Current enters a 100 A outdoor fuse cutout at its top, from a line lead clamped behind the insulator, and goes on to a flexible braid in front. Design the conductor between them. Positions are along the cutout, from the insulator's axis.

- Line clamp: jaws 28 mm wide and 37 mm long, centred 70 mm behind. The lead lies across the strip in one of two grooves, 11 mm before and behind the bolt. Their M10 bolt has a 10 mm square neck and must not turn as its nut is tightened.
- Support: a steel channel below, 44 mm behind to 54 mm in front, 20 mm flat; a steel foot above, also from 44 mm behind.
- Through it pass two M8 bolts, 9.5 mm before and behind the axis, and a 6 mm rivet 43 mm in front.
- Braid: a lug with an M5 bolt, 62 mm in front, from below.
- Room in front: to 74 mm, where a moving latch begins.
- Load: the lead may pull 100 N, upward at worst.
- At most 4 A/mm². Rain and sun, -40 to +40 °C.
- 20,000 are needed yearly.

All the joints lie in one line and at one level, so a flat strip does the job without a bend. It is punched from half-hard ETP copper, 3 mm thick, and tinned so that the joints stay sound outdoors.

The strip is 20 mm wide, all that the channel's flat allows. Its smallest section is beside the M8 holes: (20 - 9) x 3 = 33 mm², or 3.0 A/mm² at 100 A.

Behind the channel it widens to 28 mm, to seat the clamp's jaws over their full width. A 10.5 mm square hole there holds the neck of the M10 bolt, so one spanner is enough.

An upward pull on the lead bends the strip where the foot above it ends, 37 mm from the clamp's rear groove: 100 N x 37 mm / 30 mm³ = 123 MPa, which half-hard copper stands. The front end stops at 70 mm, past the M5 hole and short of the latch.

The model, in build123d:

```python
"""Upper terminal."""

from build123d import *

UP = (Align.CENTER, Align.CENTER, Align.MIN)


def at(u, z, x=0):
    return Pos(x, -u, z)


CLEAR = {5: 5.5, 8: 9, 12: 14}
NECK_HOLE = 10.5
BOLT_U = (-9.5, 9.5)
BUS_T = 3
PAD_END, CLAMP_U, PAD_W = -89, -70, 28  # line terminals
FOOT_W = 20
SPRING_U = 43
LUG_U = 62
BUS_END = 70
SEAT_HOLE = 6.2


def outline(corners):
    """A face through corners (x, y) or (x, y, radius)."""
    with BuildSketch() as face:
        Polygon(*[c[:2] for c in corners], align=None)
        for x, y, *r in corners:
            if r:
                fillet(face.vertices().sort_by_distance((x, y))[0], r[0])
    return face.sketch


def mirrored(half):
    return half + [(-x, *rest) for x, *rest in reversed(half)]


UPPER_BUS = [(PAD_W / 2, PAD_END, 4), (PAD_W / 2, CLAMP_U + 17, 4), (FOOT_W / 2, CLAMP_U + 24, 4), (FOOT_W / 2, BUS_END, 4)]
UPPER_BUS_HOLES = [*[(u, CLEAR[8]) for u in BOLT_U], (SPRING_U, SEAT_HOLE), (LUG_U, CLEAR[5])]

with BuildPart() as part:
    with BuildSketch():
        add(outline(mirrored([(x, -u, r) for x, u, r in UPPER_BUS])))
        for u, d in UPPER_BUS_HOLES:
            with Locations((0, -u)):
                Circle(d / 2, mode=Mode.SUBTRACT)
    extrude(amount=BUS_T, dir=(0, 0, 1))
    with Locations(at(CLAMP_U, 0)):
        Box(NECK_HOLE, NECK_HOLE, BUS_T, align=UP, mode=Mode.SUBTRACT)  # holds the M10 line stud by its neck

result = part.part
```
